- Four of these hold the two aluminium side walls of a wafer cassette apart; 1,200 are needed a year.
- Each end stands in a round seat, 6.45 mm in diameter and 4 mm deep. The seat floors are 205 mm apart, and 197 mm of rod is free between the walls.
- A carrying handle and a tool nest both fit a 6.35 mm round bar.
- A vented stainless M3 × 25 countersunk screw enters each end through the 5.5 mm seat floor and reaches 19.7 mm beyond it. It is tightened to 0.4 N m, about 670 N.
- From 20 to 250 °C the aluminium outgrows the screw, which must neither yield nor go slack.
- Worst load: 57 N from the handle at mid-length.
- Vacuum and detergent washing.

The handle load bends the rod with 57 × 197 / 4 = 2.8 N m, or 112 MPa in a solid 6.35 mm section. Aluminium loses too much strength at 250 °C for that, so the rod is stainless 304. Annealed bar has a thin margin when hot, which needs a test.

It is turned from bright bar of stock diameter, faced to 205 mm and passivated. Its length sets the gap between the walls, so the end faces are square and lose only a 0.2 mm chamfer.

Each end is bored 3.4 mm for the first 14 mm, and the M3 thread runs from there to 21 mm. The long free shank of the screw stretches to take up the aluminium's growth, while 5.7 mm of thread still engages. The tap drill goes on to 23 mm to give the tap room. The bore leaves a wall of about 1.5 mm.

The part in build123d (millimetres):

```python
"""Tie rod."""

from math import radians, tan
from build123d import *

WIDTH = 216
BAND_T = 9.5
THREAD = 3
TAP_DRILL = 2.5
CLEARANCE = 3.4
DRILL_POINT = 140
SEAT_DEPTH = 4
ROD_D, ROD_L, ROD_CHAMFER = 6.35, WIDTH - 2 * (BAND_T - SEAT_DEPTH), 0.2
RELIEF_L, ROD_TAPPED, ROD_DRILLED = 14, 21, 23


def drilled_hole(d, depth):
    """A blind hole with the drill's point, from z = 0 downward."""
    with BuildPart() as hole:
        with BuildSketch(Plane.XZ):
            point = d / 2 / tan(radians(DRILL_POINT / 2))
            Polygon((0, 0), (0, -depth - point), (d / 2, -depth), (d / 2, 0), align=None)
        revolve()
    return hole.part


with BuildPart() as rod:
    Cylinder(ROD_D / 2, ROD_L)
    chamfer(rod.edges().filter_by(GeomType.CIRCLE), ROD_CHAMFER)
    with Locations(Plane.XY.offset(ROD_L / 2), Plane.YX.offset(ROD_L / 2)):
        add(drilled_hole(TAP_DRILL, ROD_DRILLED), mode=Mode.SUBTRACT)
        Hole(THREAD / 2, ROD_TAPPED)
        add(drilled_hole(CLEARANCE, RELIEF_L), mode=Mode.SUBTRACT)

result = rod.part
```
